Brush must not get into the side opening between a slope mower's cooler box and its engine doors, yet air must pass; the fan behind has its own finger guard. The part stands against the outer face of a 6 mm wall. Take the wall's top edge and the cooler box's front edge as datum: two M6 holes in the wall lie 28 mm below the edge, 29 and 137 mm forward. A silencer crosses the plane from 172 mm forward, and moves with the engine on its rubber mounts; a roof rail runs 373 mm above the edge. Branches lean on the guard with about 50 N at mid-height. Make 300 a year.

A flat plate is enough, since it only has to stand up from the wall. I cut it from 3 mm S235 by laser, 153 mm wide and 411 high, with two 7 mm holes for the M6 bolts. It laps the wall by 46 mm and ends 15 mm short of the silencer, which moves with the engine: a gap of 5 mm would be too little for that.

Eleven rows of slots, 18 mm high, let air through. Two upright bars, 6 mm wide, divide them, so that a branch can't slide in along a whole row. The guard rises to 365 mm above the wall's edge, 8 mm below the rail, so that brush can't get in over the top. A guard that ended at 305 mm would leave a gap of 68 mm there, and a front corner cut 80 mm lower would make it 148 mm, so the corner is square.

The lowest row is the weak place: 41 mm of metal remains across it. With 50 N acting 171 mm above its lower edge, bending is 8.6 Nm over 62 mm³, about 140 MPa against 235. At the top edge, 354 mm up, even 50 N makes about 285 MPa and could bend the guard, but it is cheap and held by two bolts. Powder coat keeps off rust.

The part in CadQuery (millimetres):

```python
"""Fan guard. x runs forward and z up; the wall's top edge lies at z = 620, the cooler box's front edge at x = -312."""

import cadquery as cq

GUARD_BOLTS, GUARD_T = [(-283, 592), (-175, 592)], 3


def oblong(x0, x1, z0, z1):
    """A plate that stands lengthwise, centred on y = 0."""
    return cq.Workplane(origin=((x0 + x1) / 2, 0, (z0 + z1) / 2)).box(x1 - x0, GUARD_T, z1 - z0)


# ends 15 mm short of the silencer and 8 mm below the roof rail
guard = oblong(-308, -155, 574, 985).edges("|Y").fillet(8)

window = oblong(-294, -170, 640 - 9, 640 + 9).edges("|Y").fillet(6)
for k in range(11):
    guard = guard.cut(window.translate((0, 0, 31 * k)))

for x in (-250, -205):
    guard = guard.union(oblong(x - 3, x + 3, 625, 965))

bolts = cq.Workplane("XZ").pushPoints(GUARD_BOLTS).circle(7 / 2).extrude(GUARD_T, both=True)
guard = guard.cut(bolts)

result = guard
```
